- Closes a battery case on a manned multirotor and holds down four stacked packs, 11 kg in all.
- Datum: the guard sheet on top of the rail beside the case, and the outside of the case's inner wall.
- The outer wall's outside is 167.5 from the inner wall's. Both walls end at a height of 28.5, and the packs at 23.
- A soft pad, 140 square, on the middle of the packs is to be squeezed to 8.
- Each wall has an M4 nut at a height of 10.5, midway along the case. The screws come from outside.
- The case is 165 long; a frame arm stands 4.5 behind it.
- The packs may push up with 2 g, 216 N.
- Opened after every flight.
- 20 a year.

The lid comes off after every flight, so it should need few screws. I hook it over both walls and use one M4 on each side.

The squeezed pad puts the lid's underside at 31, so with 2 mm sheet its top is at 33. The inner skirt hangs 30 down and covers its nut. The outer skirt goes down to the rail and turns out into an 18 foot on the guard sheet. The foot sets the lid's height on that side, and the screw sets it on the inner one.

The packs' 216 N, spread by the pad over the middle 140 of the 168.5 span, gives 5.3 N m. On a section 162 x 2 that is 49 MPa, which 5052-H32 takes easily. At 162 long the lid stays within the case's length and clear of the arm.

One laser-cut blank and three bends make it. The screw holes are 5, to allow for the case and rail not lining up exactly. It is painted.

The skirts are 168.5 apart, 1 more than the walls measure over their outsides. At 167.5 the lid would have no play across the case, where the screw holes give none either, so paint or a wall slightly out of place would make it bind. The two screws draw the skirts in against the walls.

The model, in FreeCAD:

```python
"""Case lid. The origin is on top, over the case's inner wall."""

import math
import FreeCAD as App
import Part
from FreeCAD import Vector

BEAM_W = 25
BEAM_H = 35
WALL = 2  # of the frame's tubes
RAIL_Y = 360
LOW_Z, LEVELS = 330, 230
UP_Z = LOW_Z + LEVELS
RAIL_IN = RAIL_Y - BEAM_W / 2
RAIL_TOP = UP_Z + BEAM_H / 2
ARM_TOP = RAIL_TOP + BEAM_H
SHEET_T = 2
MESH_T = 2
M4_WIDE = 5
CASE_Y = (180, 345)
LID_W, LID_SKIRT, LID_FOOT, LID_SCREW_Z = 162, 30, 18, 590
LID_PLAY = 1  # across the case, for paint and a wall slightly out of place
Y = Vector(0, 1, 0)


def folded_section(x, outline):
    """Face across X from (y, z, radius) corners, all of them square, the last one sharp."""
    points = [Vector(x, y, z) for y, z, _ in outline]
    edges = []
    last = points[-1]
    for i, (_, _, r) in enumerate(outline):
        p = points[i]
        u = (points[i - 1] - p).normalize()
        v = (points[(i + 1) % len(points)] - p).normalize()
        start, end = p + u * r, p + v * r
        edges.append(Part.LineSegment(last, start).toShape())
        if r:
            middle = p + (u + v) * (r * (1 - math.sqrt(0.5)))
            edges.append(Part.Arc(start, middle, end).toShape())
        last = end
    return Part.Face(Part.Wire(edges))


LID_SPAN = RAIL_IN - CASE_Y[0] + LID_PLAY  # between the skirts
LID_DROP = ARM_TOP - RAIL_TOP - MESH_T  # down to the foot on the rail

t, screw = SHEET_T, LID_SCREW_Z - ARM_TOP
# bent at an inner radius of one thickness
outline = [
    (-t, -LID_SKIRT, 0),
    (-t, 0, 2 * t),
    (LID_SPAN + t, 0, 2 * t),
    (LID_SPAN + t, t - LID_DROP, t),
    (LID_SPAN + LID_FOOT, t - LID_DROP, 0),
    (LID_SPAN + LID_FOOT, -LID_DROP, 0),
    (LID_SPAN, -LID_DROP, 2 * t),
    (LID_SPAN, -t, t),
    (0, -t, t),
    (0, -LID_SKIRT, 0),
]
lid = folded_section(-LID_W / 2, outline).extrude(Vector(LID_W, 0, 0))
for y in (-t, LID_SPAN):
    lid = lid.cut(Part.makeCylinder(M4_WIDE / 2, WALL + 0.5, Vector(0, y, screw), Y))

result = lid
Part.show(result)
```
